- Still part of a motor's optical encoder. It carries the hub's bearings and sets the gap between code disc and sensor. Datum: front face, with depths counted rearward.
- Two bearings, 24 mm outside and 5 mm wide, at 2.2 and 9.2 mm. A wave washer between their outer rings pushes them apart with 15 N while they are bonded in.
- In front of the first bearing a circlip turns, 21.5 mm across.
- Glass disc: 34 mm across, from 16.2 to 17.2 mm, turning at up to 3000 r/min.
- Circuit board: 46 mm round, seated at 20 mm, with three M2 screws at radius 20.5, 120° apart.
- Front: a thin spring plate held by M2 screws at (±3.5, ±20). Its two tabs are 12.4 mm wide, and the rest of it must move freely.
- Near 110 °C; 30,000 a year.

Bearing bore and board seat must be true to each other, or the sensor stands tilted to the disc, with its gap off by a fixed amount. Both are turned in one chucking, from 6061 bar.

The bore is 24.02 mm, so the thin bearings slip in and are glued, not squeezed out of round by a press fit. A lip with a 22.6 mm opening stops the first bearing against the washer's 15 N and clears the circlip by about 0.5 mm. Behind the bearings the bore opens to 36 mm, 1 mm clear of the disc.

The outside follows the board at 46 mm. The board's M2 holes then have 1.5 mm of metal on either side.

The front is milled back by 0.8 mm except for two pads, 12.4 mm wide, under the spring plate's tabs. Only these touch the plate, so its arms can bend without rubbing.

The model, in CadQuery:

```python
"""Encoder body."""

import math
import cadquery as cq

HUB_BEARING = (15, 24, 5, 17.9)  # 6802
GLUE_GAP = 0.02  # the encoder's thin bearings slip onto its hub and into its body, and are bonded there
HUB_WAVE = (20.4, 23.6, 0.25, 2)  # between the outer rings of the encoder's bearings; 2.8 high when free, and 19 N/mm stiff
MOUNT_TAB_W = 12.4
MOUNT_PAD_Y, MOUNT_PAD_H, MOUNT_SCREW_X, MOUNT_SCREW_Y = 17, 0.8, 3.5, 20  # the body touches the mount with two pads only
ENCODER_D, ENCODER_L, ENCODER_LIP, ENCODER_LIP_D, DISC_ROOM_D = 46, 20, 2.2, 22.6, 36
BOARD_SCREW_R, BOARD_SCREW_ANGLES, M2_THREAD, M2_DRILL = 20.5, (30, 150, 270), 6, 7.5
HUB_SHOULDER = -ENCODER_LIP - 2 * HUB_BEARING[2] - HUB_WAVE[3]
PITCH = {2: 0.4, 3: 0.5, 4: 0.7, 5: 0.8, 6: 1}


def polar(radius, angle):
    return radius * math.cos(math.radians(angle)), radius * math.sin(math.radians(angle))


def bore(profile):
    """The room inside a turned profile."""
    points = [(0, profile[0][1]), *profile, (0, profile[-1][1])]
    return cq.Workplane("XZ").polyline(points).close().revolve(360, (0, 0, 0), (0, 1, 0))


MOUNT_SCREWS = [(x, y) for y in (MOUNT_SCREW_Y, -MOUNT_SCREW_Y) for x in (MOUNT_SCREW_X, -MOUNT_SCREW_X)]
BOARD_SCREWS = [polar(BOARD_SCREW_R, a) for a in BOARD_SCREW_ANGLES]
ENCODER_SEAT_R = (HUB_BEARING[1] + GLUE_GAP) / 2
ENCODER_BORE = [(DISC_ROOM_D / 2, -ENCODER_L), (DISC_ROOM_D / 2, HUB_SHOULDER - 0.3), (ENCODER_SEAT_R + 0.3, HUB_SHOULDER - 0.3), (ENCODER_SEAT_R, HUB_SHOULDER),
                (ENCODER_SEAT_R, -ENCODER_LIP), (ENCODER_LIP_D / 2, -ENCODER_LIP), (ENCODER_LIP_D / 2, 0)]

pad_relief = (
    cq.Workplane("XY")
    .circle(ENCODER_D)
    .rarray(1, 2 * MOUNT_PAD_Y + ENCODER_D / 4, 1, 2)
    .rect(MOUNT_TAB_W, ENCODER_D / 4)
    .extrude(-MOUNT_PAD_H)
)

body = (
    cq.Workplane("XY")
    .circle(ENCODER_D / 2)
    .extrude(-ENCODER_L)
    .edges("%CIRCLE")
    .chamfer(0.3)
    .cut(bore(ENCODER_BORE))
    .cut(pad_relief)
)
body = (
    body.copyWorkplane(cq.Workplane("XY"))
    .pushPoints(MOUNT_SCREWS)
    .cboreHole(2 - PITCH[2], 2, M2_THREAD, M2_DRILL)
)
body = (
    body.copyWorkplane(cq.Workplane("YX", origin=(0, 0, -ENCODER_L)))
    .pushPoints([(y, x) for x, y in BOARD_SCREWS])
    .cboreHole(2 - PITCH[2], 2, M2_THREAD, M2_DRILL)
)

result = body
```
